- Part of a slip clutch in a robot joint's brake. When power fails, a pin catches a toothed steel disc, and the disc must slip on the motor shaft before the gearbox is overloaded.
- One washer lies on each side of the disc and turns with the shaft.
- Shaft: 50 mm, with two flats 46.4 apart.
- Disc: 2 thick, 50.2 bore, tooth roots at radius 31.5. The 4 mm pin stops at radius 32.5.
- A wave spring (50.5 x 59, 120 N) presses the stack against a circlip; disc and both washers share 4 mm.
- Slip torque wanted: about 1.7 N m, dry.
- Three joints per robot, so 300 washers a year.

Steel slipping dry on steel would gall, so the washers are phosphor bronze. The stack leaves 1 mm for each, and they are cut from sheet by laser and deburred. A burr would spoil the slip torque.

The outer diameter is 62, so the rim ends 0.5 inside the tooth roots. The pin is thicker than the disc, so it also passes beside the washers, and its tip stays 1.5 mm clear of their rim.

The bore is 50.2 with two flats 46.6 apart, so the washer slides along the shaft but has to turn with it. All slipping then happens on the two disc faces, and none under the spring or the circlip.

The mean friction radius is 28 mm. Two faces at 120 N give 1.7 N m at a friction of 0.25. That figure varies with dust and wear, so it has to be tested.

The model, in CadQuery:

```python
"""Large friction washer."""

import cadquery as cq

# frameless motor 85 x 23 and what lies behind it
bearing = (50, 65, 7)
disc_r = 35
# slip clutch of the brake: 120 N on two bronze faces at r 28 slip at 1.7 N m, which is 170 N m at the joint
flats = 46.4
od = 110
WASHER_T = 1
BRAKE_TOOTH = (8, 3.5)

bore = (
    cq.Workplane("XY")
    .circle(bearing[0] / 2 + 0.1)
    .extrude(WASHER_T)
    .intersect(cq.Workplane("XY").rect(flats + 0.2, od).extrude(WASHER_T))
)

washer = (
    cq.Workplane("XY")
    .circle(disc_r - BRAKE_TOOTH[1] - 0.5)
    .extrude(WASHER_T)
    .cut(bore)
)

result = washer
```
